A carriage runs on four grooved rollers outside two guide shafts, and the two pins on one side must let a fitter take out the play, by at least 0.3 mm each way. Each pin carries a roller with a 5 mm bore and an inner ring 8 mm wide. Heights count downward from the top of that ring. The ring rests on the floor of a bay, at 8 mm. Above, the carriage has an 8 mm hole that opens 5.5 mm over the ring; the fitter's key comes from there. Below the floor a 4 mm hole leads to a pocket for an M4 nut, which begins at 16.5 mm and ends at the tool face at 20.5 mm. A set screw from the side meets the pin at 13.2 mm. In normal running the roller takes 60 N sideways and 50 N along the pin. Two on each axis make 600 a year.

Turning the pin must shift the roller but not the pin itself, so head and tip share one axis and the roller's journal sits 0.4 mm off it. That gives up to 0.4 mm each way. The pin is turned from 42CrMo4, threaded and broached.

The head is 7.98 mm across and 5.5 mm high, flush with the carriage's top, with a 3 mm hexagon for the key. The journal is 4.98 mm in diameter and only 7.7 mm long, including up to 1.6 mm of cone at its lower end. It ends 0.3 mm short of the bay's floor, so the nut draws the head down on the ring and clamps it, without shims.

A cone leads from the tip to the journal, so the roller finds its way on as the pin goes down. The tip has a plain length for the set screw, then 5 mm of M4 thread. At 20.2 mm below the head it stops 0.3 mm inside the tool face.

The model, in CadQuery:

```python
"""Eccentric pin."""

import math
import cadquery as cq

GUIDE_Z = -10
LEAD_IN, EDGE = 0.3, 0.5
CAR_TOP = -0.5
ROLLER_BORE = 5
ROLLER_W = 8
PIN_HEAD_D, PIN_TIP_D, PIN_PLAY, THROW = 8, 4, 0.02, 0.4
PIN_L, PIN_THREAD, PIN_JOURNAL_L, PIN_CONE = 20.2, 5, 7.7, 30  # the journal ends short of the floor, so the nut clamps the ring
PIN_KEY, PIN_KEY_DEPTH = 3, 2.5
PIN_HEAD_L = CAR_TOP - GUIDE_Z - ROLLER_W / 2


def hole(*steps, point=False):
    """A round hole below z = 0, through (diameter, depth) corners; with a drill's point if it is blind."""
    d, depth = steps[-1]
    tip = depth + (0.3 * d if point else 0)
    corners = [(0, 0), *[(d / 2, -z) for d, z in steps], (0, -tip)]
    return cq.Workplane("XZ").polyline(corners).close().revolve(360, (0, 0), (0, 1))


def plain(d, depth, point=False):
    return hole((d, 0), (d, depth), point=point)


def pin_cone(throw):
    """Diameter and length of the cone that leads from a pin's tip up to its journal."""
    d = ROLLER_BORE - PIN_PLAY + (2 * throw + 0.2 if throw else 0)
    return d, (d - PIN_TIP_D + PIN_PLAY) / 2 / math.tan(math.radians(PIN_CONE))


throw = THROW

crest, tip, (d, cone) = PIN_TIP_D / 2, (PIN_TIP_D - PIN_PLAY) / 2, pin_cone(throw)
pin = (
    cq.Workplane("XZ")
    .polyline([(0, -PIN_L), (crest - EDGE, -PIN_L), (crest, EDGE - PIN_L), (crest, PIN_THREAD - PIN_L), (tip, PIN_THREAD - PIN_L),
               (tip, -PIN_JOURNAL_L), (d / 2, cone - PIN_JOURNAL_L), (d / 2, 0), (0, 0)])
    .close()
    .revolve(360, (0, 0), (0, 1))
)
if throw:
    pin = pin.intersect(
        cq.Workplane("XY").center(throw, 0).circle((ROLLER_BORE - PIN_PLAY) / 2).extrude(-PIN_L)
    )

head = (
    cq.Workplane("XY")
    .circle((PIN_HEAD_D - PIN_PLAY) / 2)
    .extrude(PIN_HEAD_L)
    .faces(">Z")
    .edges()
    .chamfer(LEAD_IN)
)
key = (
    cq.Workplane("XY", origin=(0, 0, PIN_HEAD_L))
    .polygon(6, PIN_KEY / math.cos(math.radians(30)))
    .extrude(-PIN_KEY_DEPTH)
)
pin = (
    pin.union(head)
    .cut(key)
    .cut(plain(PIN_KEY, PIN_KEY_DEPTH + EDGE, point=True).translate((0, 0, PIN_HEAD_L)))
)

result = pin
```
